- Job: part of a row that closes the front of the suction space under a pool cleaner, lies on the floor and lets leaves and grit roll in.
- The row fills the 211 mm between two side walls and should leave only a few millimetres open.
- 80,000 a year, four to a machine.
- A flat bar, 20 x 8 mm, runs through the whole row. Its middle is 34 mm above the floor, and it is tilted 9°.
- Each roller must rise at least 15 mm on its own, and must lie on the floor before any suction acts.
- The body's belly is about 74 mm above the floor.
- Runs against tiles, plaster and sand in chlorinated water.

The roller has to sink by itself, which rules out polyethylene and polypropylene. Rigid PVC at 1.4 g/cm³ does it. With about 18 cm³ of material, the roller weighs 0.07 N under water, enough to lie on the floor and light enough for a leaf to lift.

It is a plain tube, 51 mm across and 51.6 mm long, with no hub. The 46 mm bore hangs loosely round the bar, and that looseness is the suspension: the roller rises some 20 mm before it meets the belly. There is no bearing for sand to jam.

Four take up 206.4 of the 211 mm, which leaves 4.6 mm of play in all.

It is injection moulded and parted round its middle, with a core from each end. The wall is 2.5 mm there and thins to 2 mm at the ends, because both the inside and the outside need draft. The outer edges are rounded 0.8 mm.

CAD program (CadQuery, mm):

```python
"""Skirt roller."""

import math
import cadquery as cq

WALL = 2.5
TOOTH_DRAFT = 0.55
ROLLER_D = 51
ROLLER_L = 51.6

r, half = ROLLER_D / 2, ROLLER_L / 2
lean = half * math.tan(math.radians(TOOTH_DRAFT))

roller = (
    cq.Workplane("XZ")
    .polyline([
        (r, 0),
        (r - lean, half),
        (r - WALL + lean, half),
        (r - WALL, 0),
        (r - WALL + lean, -half),
        (r - lean, -half),
    ])
    .close()
    .revolve(360, (0, 0), (0, 1))
    .faces("|Z")
    .edges(cq.selectors.RadiusNthSelector(-1))
    .fillet(0.8)
)

result = roller
```
